The control box of our panel-washing robot is carried by a bow handle on each end wall, and that wall is only 2 mm aluminium sheet. Design the piece that goes behind the wall so that the handle doesn't tear or dent it.

The handle has two M5 studs, 110 mm apart on a level line, which reach 16 mm inward from the wall's outer face. Its feet are 16 mm in diameter and the grip stands 42 mm out. Two people may lift the whole 52 kg by the two handles, so count on 255 N upward on each. Inside, socket nuts begin 104 mm to either side of the handle's middle. On the rear wall the power switch's nut begins 72 mm to one side and the charge socket's nut 70 mm to the other, and the vent's nut, 18 mm across flats, is centred 27 mm below the handle's middle. The box holds electronics and must stay watertight at the stud holes; its inside is dry. We need 400 a year.

The grip stands 42 mm out, so 255 N tries to roll the handle over the upper edge of its feet, 8 mm above the studs. That pulls the studs with 255 x 42 / 8 = 1,340 N, or 670 N each. A bare nut would put this on a small patch of 2 mm wall.

I use one 5 mm plate of 5052 across both studs. It is 2.5 times as thick as the wall, so about 16 times as stiff. At 134 x 30 mm it reaches 12 mm past each stud and stays well short of the socket nuts at 104 mm. On the rear wall it ends 3 mm short of the charge socket's nut, and 1.6 mm above the vent's nut if a corner of that points up, so it can't be made longer or taller there.

The thickness also suits the studs: 16 less 2 of wall and 5 of plate leaves 9 mm, enough for a 6.2 mm lock nut. Two 5.5 mm holes clear the M5 threads. The flat face can be bedded in sealant, which closes the stud holes.

It is laser-cut with 8 mm corners and tumbled to take off the burr. In a dry box it needs no coating.

CAD program (build123d, mm):

```python
"""Handle backing. Spreads a handle's load over the box's end wall."""

from build123d import *

BOTH = (-1, 1)
LUG_T = 5
CLEAR = {3: 3.4, 4: 4.5, 5: 5.5, 6: 6.6, 8: 8.5, 10: 10.5, 12: 13}
HANDLE_PITCH = 110
BACKING = (HANDLE_PITCH + 24, 30)


def holes(points, d):
    """Round holes in a sketch."""
    with Locations(*points):
        Circle(d / 2, mode=Mode.SUBTRACT)


with BuildPart() as backing:
    with BuildSketch():
        RectangleRounded(*BACKING, 8)
        holes([(s * HANDLE_PITCH / 2, 0) for s in BOTH], CLEAR[5])
    extrude(amount=LUG_T)

result = backing.part
```
